The drive wheel of a 300 kg warehouse robot turns round a fixed shaft, which a clamp on the suspension arm holds from one side only. All positions are from the tyre's middle.

- Bearings: 25 × 47 × 12 from 19 to 31 mm inboard; 17 × 35 × 10 from 21 to 31 mm outboard. Their inner rings stand still and must slide on by hand.
- A lip seal for a 25 mm shaft runs from 42 to 49 mm inboard.
- The motor's stator hub, bore 22 mm, sits from 4 mm inboard to 18 mm outboard, held by a 6 × 6 × 16 parallel key.
- The clamp's groove, 25.1 mm wide and 21 mm high, runs from 74 to 114 mm inboard.
- Three 2.8 mm cores and one 5 mm cable must leave from between hub and inboard bearing to the clamped end.
- Load: 1,000 N up on the tyre, with 600 N sideways at the floor, 70 mm below the axis, when it slides; 30 N m from the stator.
- 1,000 a year.

Everything is supported from the clamp, so bending is greatest there: 1,000 N × 74 mm + 600 N × 70 mm = 116 N m. The shaft is C45, turned from both ends, 147.5 mm long.

Two flats 21 mm apart fit the groove and take the motor's reaction. The last 2.8 mm beyond them stays round, so the shaft cannot slide out of the clamp. A 14 mm bore from that end takes the cables. Flats and bore leave a section modulus of about 1,190 mm³, or 97 MPa.

A 30 mm collar between hub and inboard bearing locates both. It also gives back material where a 12 mm cross hole lets the leads in.

The journals are ground to 24.99 and 16.99 mm for a sliding fit. Inboard of the seal the shaft drops to 24.95 mm, so the bearing passes freely. The hub's seat is 22.04 mm for a press fit, with a keyway 3.5 mm deep.

The part in FreeCAD (millimetres):

```python
"""Motor shaft."""

import FreeCAD as App
import Part
from FreeCAD import Vector

SIDES = (-1, 1)
REAR_CASTER = (350, 140)
WHEEL_Y = 234
TYRE_W = 66
RIM = TYRE_W / 2
COVER_T = 5
SPIGOT = 2
INNER_BEARING = (25, 47, 12)
OUTER_BEARING = (17, 35, 10)
BEARING_AT = RIM - SPIGOT
JOURNAL_PLAY, SHAFT_RELIEF, END_FLOAT = 0.01, 0.05, 0.2  # g6, ground: the inner rings stand still, and slide on
SHAFT_END, SHAFT_FLATS, SHAFT_BORE, COLLAR_D, LEAD_HOLE = -117, 21, 14, 30, 12
HUB_BORE = 22
HUB_FROM = -4
HUB_TO = 18
KEY, KEY_LENGTH, KEY_DEPTH = 6, 16, 3.5  # DIN 6885
COLLAR_FROM = INNER_BEARING[2] - BEARING_AT
LEAD_AT, KEY_AT = (COLLAR_FROM + HUB_FROM) / 2, (HUB_FROM + HUB_TO) / 2
SQUARE_L = 11
ROCKER_Y, ROCKER_W = REAR_CASTER[1], 40
CLAMP_PLAY = 0.2


def half_section(points):
    """The half section of a round piece through these (diameter, z) points."""
    corners = [Vector(d / 2, 0, z) for d, z in points]
    return Part.Face(Part.makePolygon(corners + corners[:1]))


def flats(across, z0, z1):
    """What is milled away to leave two flats."""
    return [Part.makeBox(40, 10, z1 - z0, Vector(-20, s * (across / 2 + 5) - 5, z0)) for s in SIDES]


FACE_Z = RIM + COVER_T
SQUARE_END = FACE_Z + SQUARE_L
FLATS_END = ROCKER_Y + ROCKER_W / 2 - WHEEL_Y
FLATS_FROM = FLATS_END - ROCKER_W - CLAMP_PLAY  # the round end beyond the flats keeps the shaft from sliding out
OUTER_BEARING_AT, SHAFT_TIP, BORE_END = BEARING_AT - OUTER_BEARING[2], BEARING_AT - 0.5, HUB_FROM - 1
INNER_JOURNAL = INNER_BEARING[0] - JOURNAL_PLAY, -SQUARE_END - 1, COLLAR_FROM  # diameter, from, to; the seal runs on it too
OUTER_JOURNAL = OUTER_BEARING[0] - JOURNAL_PLAY, OUTER_BEARING_AT - END_FLOAT, SHAFT_TIP - 0.5


def shaft_outer(stock=0):
    """The shaft from its tip to the collar, with stock on the journal for grinding."""
    d, shoulder, end = OUTER_JOURNAL
    return [(d - 1, SHAFT_TIP), (d + stock, end), (d + stock, shoulder), (HUB_BORE - 1, shoulder), (HUB_BORE + 0.04, shoulder - 1), (HUB_BORE + 0.04, HUB_FROM), (COLLAR_D, HUB_FROM)]


def shaft_inner(stock=0):
    """From the clamped end to the collar; the bearing slides over the relieved length."""
    d, start, shoulder = INNER_JOURNAL
    slim = INNER_BEARING[0] - SHAFT_RELIEF
    return [(slim - 2, SHAFT_END), (slim, SHAFT_END + 1), (slim, start - 1), (d + stock, start), (d + stock, shoulder), (COLLAR_D, shoulder)]


def keyway():
    """The round-ended slot for the key, open to +y."""
    y = HUB_BORE / 2 - KEY_DEPTH
    r = KEY / 2
    low, high = KEY_AT - KEY_LENGTH / 2 + r, KEY_AT + KEY_LENGTH / 2 - r
    a, b, c, d = Vector(-r, y, low), Vector(r, y, low), Vector(r, y, high), Vector(-r, y, high)
    outline = Part.Wire([
        Part.Arc(a, Vector(0, y, low - r), b).toShape(),
        Part.LineSegment(b, c).toShape(),
        Part.Arc(c, Vector(0, y, high + r), d).toShape(),
        Part.LineSegment(d, a).toShape(),
    ])
    return Part.Face(outline).extrude(Vector(0, KEY, 0))


bore = [(SHAFT_BORE, SHAFT_END), (SHAFT_BORE, BORE_END), (0, BORE_END + 0.3 * SHAFT_BORE)]
section = half_section([(0, SHAFT_TIP), *shaft_outer(), *shaft_inner()[::-1], *bore])
part = section.revolve(Vector(0, 0, 0), Vector(0, 0, 1), 360)
for flat in flats(SHAFT_FLATS, FLATS_FROM, FLATS_END):
    part = part.cut(flat)
part = part.cut(Part.makeCylinder(LEAD_HOLE / 2, 2 * COLLAR_D, Vector(0, -COLLAR_D, LEAD_AT), Vector(0, 1, 0)))
part = part.cut(keyway())

result = part
Part.show(result)
```
